The electrical bay in the printer's rear foot holds 230 V gear and is still open to the chamber above. Close it at the level of its front wall's top edge. That wall is 1.5 mm sheet; measure backward from its chamber side. The returns of the rear posts and of the lintel begin at 163 mm. To left and right, the posts' inner faces stand 1836 mm apart. A 28 mm pellet pipe rises through the closure, 89 mm back and 24 mm from the left post's inner face. The pipe has bends of 84 mm radius below and above, and is brought in from the left before the posts are fitted, when the bay is already built. The plate with the electrical gear ends 40 mm below the wall's top. Nothing will stand on the closure. Our press brake folds up to 2.5 m. Quantity: 120 a year.

A single sheet with one fold closes the bay, except for a hole in each rear post and one beside the pipe, which the posts have to close. It is 1.5 mm DC01, laser cut and folded, is welded to the front wall, and is then powder coated with it.

At 1832 mm long it leaves 2 mm to each post, and the fold fits the 2.5 m brake. It reaches back to 162 mm, 1 mm short of the returns, so posts and lintel can be fitted after it.

Behind its return, though, each rear post is hollow, 171 mm wide and back to 191 mm. There the roof leaves a hole of 171 x 29 mm into the 230 V bay. Fingers and dropped screws can pass, and the right hole lies above the main switch. The roof can't reach in, as the returns slide past its rear edge when the posts are fitted. So the posts' designer is asked to add to each, before the posts are made, a 1.5 mm plate of 170 x 28 mm, with its rear corners cut 2 mm, welded in behind the return and level with the roof. It leaves 1 mm to the roof's rear edge. Without both plates the bay isn't closed.

The front edge is folded down 20 mm and lies flat against the wall's inner side. This gives the weld a seam along the full length and stiffens the wall's upper edge. It ends 20 mm above the gear plate.

The pipe comes in from the left, bends and all. Its opening is therefore a slot, 29 mm wide, that runs out through the sheet's left end. The pipe slides in sideways and has 0.5 mm of play at each side.

Between the pipe and the left post, though, the slot stays open, 10 x 29 mm, and a dropped screw can pass. So the posts' designer is also asked for a 1.5 mm tongue on the left post, welded to its inner face level with the roof, which enters the slot as the post slides in. It is 27 mm wide and 15 mm long, and its end is hollowed to a radius of 15 mm about the pipe's axis, which leaves 1 mm to the pipe.

The part in OpenSCAD (millimetres):

```openscad
// Bay roof.

$fn = 96;

SKIN_T = 1.5;  // every bend has an inside radius of one thickness
POST_T = 2;
WIDTH = 1840;
DEPTH = 1640;
HALF_D = DEPTH / 2;
POST_D = 195;
POST_RETURN = 30;
BAY_Y = HALF_D - POST_D + POST_T;
BAY_W = WIDTH - 4 * POST_T;
HOPPER_AT = [-1155, 716];
PIPE_D = 28;
PIPE_X = -894;

ROOF_END = HALF_D - BAY_Y - POST_RETURN - 1;
LIP_H = 20;
eps = 0.01;

function arc(c, r, from, to, n = 24) =
    [for (i = [0:n]) let (a = from + (to - from) * i / n) c + r * [cos(a), sin(a)]];

// The section of the folded sheet: a flat roof with a lip turned down at the front.
module section() {
    bend = [3 * SKIN_T, -2 * SKIN_T];
    polygon(concat(
        [[ROOF_END, 0]],
        arc(bend, 2 * SKIN_T, 90, 180),
        [[SKIN_T, -LIP_H], [2 * SKIN_T, -LIP_H]],
        arc(bend, SKIN_T, 180, 90),
        [[ROOF_END, -SKIN_T]]
    ));
}

module slot(length, d) {
    hull()
        for (x = [-length / 2, length / 2])
            translate([x, 0]) circle(d = d);
}

difference() {
    rotate([90, 0, 90])
        linear_extrude(height = BAY_W, center = true)
            section();
    translate([PIPE_X - 20, HOPPER_AT[1] - BAY_Y, -SKIN_T - eps])
        linear_extrude(height = SKIN_T + 2 * eps)
            slot(40, PIPE_D + 1);
}
```
